- Carries the upward push of a steerable nose leg into the aircraft, through the flange of the leg's lower bearing.
- Datum: the leg's axis, and the underside of that flange.
- The leg is a steel tube, 40 outside below the datum and ground to 39.9 above it.
- The bearing is a plastic bush with a 40.08 bore; its flange is 52 across.
- Load: the aircraft's whole weight of 482 kg once on the nose wheel, 4.1 kN along the leg.
- The leg turns 30° each way, at up to 60° a second.
- Grass, mud and rain.
- 48 a year.

The collar must become one with a steel tube and give a plastic flange a flat, square face to turn on. I turn it from S355 bar, which welds readily to the leg.

The outside is 52 mm, the same as the flange, so the plastic is supported almost out to its rim. With the edges broken by 0.5 mm, the bearing face is π/4 × (51² - 40.1²) = 780 mm², and 4.1 kN presses on it with 5.3 MPa.

A bore of 40.1 mm slides over the ground part of the tube and locates on the full 40 mm below it. The length of 12 mm leaves the weld at the lower end well away from the bearing face. It doesn't keep the collar square on the tube: the play of 0.1 mm lets it tilt by 0.1 / 12, or 0.5°, which is 0.4 mm across the 51 mm face, and the flange would then bear on one side only. The collar as drawn is therefore the finished size. I turn it 12.5 mm long, weld it on, then face its upper end down to 12 mm, square to the ground part of the leg, and break the outer edge again.

The part in build123d (millimetres):

```python
"""Thrust collar. z runs up the leg from the collar's lower end; the datum, the underside of the bearing's flange, is at z = 12."""

import math
from build123d import *

NOSE_TUBE = 40
NOSE_BLOCKS = (772, 922)


def right_of(a, b):
    """The unit vector to the right of the way from a to b."""
    length = math.dist(a[:2], b[:2])
    return Vector(b[1] - a[1], a[0] - b[0]) / length


def turning(a, b, c):
    """The angle in radians by which the outline turns right at b."""
    p, q = right_of(a, b), right_of(b, c)
    return math.atan2(p.Y * q.X - p.X * q.Y, p.dot(q))


def outline(corners):
    """A face inside the corners, each rounded by its radius."""
    ends = []
    for before, here, after in zip(corners[-1:] + corners, corners, corners[1:] + corners[:1]):
        point, radius = Vector(*here[:2]), sum(here[2:])
        angle = turning(before, here, after)
        reach = radius * math.tan(abs(angle) / 2)
        ends.append((point + (Vector(*before[:2]) - point).normalized() * reach, point + (Vector(*after[:2]) - point).normalized() * reach, math.copysign(radius, angle)))
    with BuildSketch(mode=Mode.PRIVATE) as sketch:
        with BuildLine():
            for (start, end, radius), following in zip(ends, ends[1:] + ends[:1]):
                if radius:
                    RadiusArc(start, end, radius)
                Line(end, following[0])
        make_face()
    return sketch.sketch


def sleeve(d, bore, length, edge=0.5):
    """The profile of a ring or bar from z = 0, its outer edges broken."""
    return [(bore / 2, length), (d / 2 - edge, length), (d / 2, length - edge), (d / 2, edge), (d / 2 - edge, 0), (bore / 2, 0)]


COLLAR_Z = NOSE_BLOCKS[0] - 2 - 12
COLLAR = sleeve(52, NOSE_TUBE + 0.1, NOSE_BLOCKS[0] - 2 - COLLAR_Z)
profile = COLLAR
cuts = ()

with BuildPart() as piece:
    with BuildSketch(Plane.XZ):
        add(outline(profile))
    revolve(axis=Axis.Z)
    if cuts:
        add(cuts, mode=Mode.SUBTRACT)

result = piece.part
```
